A rod links an air piston to the closing disc of a vacuum valve. Heights are from its lower end, with the valve shut.

- Disc: holds the rod in a T-slot 9 mm wide and 3 mm high, then a 6 mm mouth up to 7.5 mm. The joint must have a little play.
- Bronze bush: 10 mm bore, from 26.5 to 41.5 mm.
- Air seal: a 10 × 2 mm O-ring in a 13.4 mm gland, from 42.8 to 45.3 mm. It is slid on from the top.
- Piston: 7 mm bore, underside at 52.0 mm, 8 mm thick there. No air may pass between it and the rod.
- Nut: M6 × 1, tightened to 3 N m on a washer whose top is at 60.7 mm. It must catch the thread while still 37 mm above the washer, to tame a spring.
- The rod must be held against turning meanwhile.
- Room: 100 mm long at most.
- 175 N push, 10 mm stroke, 400,000 cycles, up to 150 °C in the bake; 300 a year.

The rod slides in bronze for 400,000 cycles and carries a tight M6 thread, so it is 17-4PH, turned against a centre and then ground on the shank.

The lower end is a button, 8.8 mm wide and 2.9 mm high, on a 5.8 mm neck: 0.1 to 0.2 mm loose in the slot. The shank is 9.92 mm, with 0.08 mm of play in the bush.

The piston clamps on a shoulder at 52 mm, over a 6.96 mm journal with a groove for a 5 × 1.2 mm O-ring. The thread runs on to 98.5 mm, so the nut catches about 37 mm early. At 3 N m it pulls about 3 / (0.2 × 0.006) = 2500 N, which is 150 MPa in the 4.6 mm relief.

A 3 mm cross hole takes a tommy bar. It sits in a 9.12 mm waist with a tapered lead-in, because the fitted seal closes to 13.4 − 4 = 9.4 mm and so passes the hole untouched.

CAD program (FreeCAD, mm):

```python
"""Stem."""

import FreeCAD as App
import Part
from FreeCAD import Vector

EDGE = 0.3  # broken edges
FLOOR_AT = 15.5
RING_AT = 52
FLOOR_T = 3.5
RING_T = 9.5
CENTRE_GROOVE_D = 5.1
CENTRE_GROOVE_UP = 2.5
CENTRE_GROOVE_W = 1.6
TEE_Z, TEE_W, TEE_H, TEE_MOUTH = 13, 9, 3, 6
RIM_PROUD = 0.3
STEM_D, STEM_PLAY, BUTTON_PLAY, NECK_TOP = 10, 0.08, 0.2, 9
JOURNAL_D, JOURNAL_L, JOURNAL_PLAY, WAIST_L, TOMMY_D = 7, 6.5, 0.04, 5, 3
THREAD_D = 6
RELIEF_D = 4.6
RELIEF_W = 2
STEM_END = 46.5
LEAD_L = 1.5
LEAD_W = 0.4
BONNET_T = 15.2
SPIGOT_H = 5
PISTON_GAP = 2
SEAT_AT = FLOOR_AT + FLOOR_T
STEM_AT = SEAT_AT + TEE_Z
PLATE_AT = RING_AT + RING_T
BONNET_AT = PLATE_AT + RIM_PROUD
CYLINDER_AT = BONNET_AT + BONNET_T
PISTON_AT = CYLINDER_AT + SPIGOT_H + PISTON_GAP
SHOULDER = PISTON_AT - STEM_AT

button, shank, journal = TEE_W - BUTTON_PLAY, STEM_D - STEM_PLAY, JOURNAL_D - JOURNAL_PLAY
neck = TEE_MOUTH - BUTTON_PLAY
waist = SHOULDER - WAIST_L
button_top = TEE_H - BUTTON_PLAY / 2
groove = SHOULDER + CENTRE_GROOVE_UP
relief = SHOULDER + JOURNAL_L
top = SHOULDER + STEM_END

# half section: (radius, z)
profile = [
    (0, 0),
    (button / 2 - EDGE, 0),
    (button / 2, EDGE),
    (button / 2, button_top),
    (neck / 2, button_top),
    (neck / 2, NECK_TOP),
    (shank / 2, NECK_TOP),
    (shank / 2, waist - LEAD_L),
    (shank / 2 - LEAD_W, waist),  # lets the cross hole pass the stem O-ring
    (shank / 2 - LEAD_W, SHOULDER),
    (journal / 2, SHOULDER),
    (journal / 2, groove),
    (CENTRE_GROOVE_D / 2, groove),
    (CENTRE_GROOVE_D / 2, groove + CENTRE_GROOVE_W),
    (journal / 2, groove + CENTRE_GROOVE_W),
    (journal / 2, relief - EDGE),
    (journal / 2 - EDGE, relief),
    (RELIEF_D / 2, relief),
    (RELIEF_D / 2, relief + RELIEF_W),
    (THREAD_D / 2, relief + RELIEF_W),
    (THREAD_D / 2, top - (THREAD_D - RELIEF_D) / 2),
    (RELIEF_D / 2, top),
    (0, top),
]
points = [Vector(0, r, z) for r, z in profile]
section = Part.Face(Part.makePolygon(points + points[:1]))
stem = section.revolve(Vector(0, 0, 0), Vector(0, 0, 1), 360)

# a tommy bar holds it while the nut is wound on, to 3 N m
tommy = Part.makeCylinder(TOMMY_D / 2, 2 * STEM_D,
                          Vector(-STEM_D, 0, waist + WAIST_L / 2), Vector(1, 0, 0))

result = stem.cut(tommy)
Part.show(result)
```
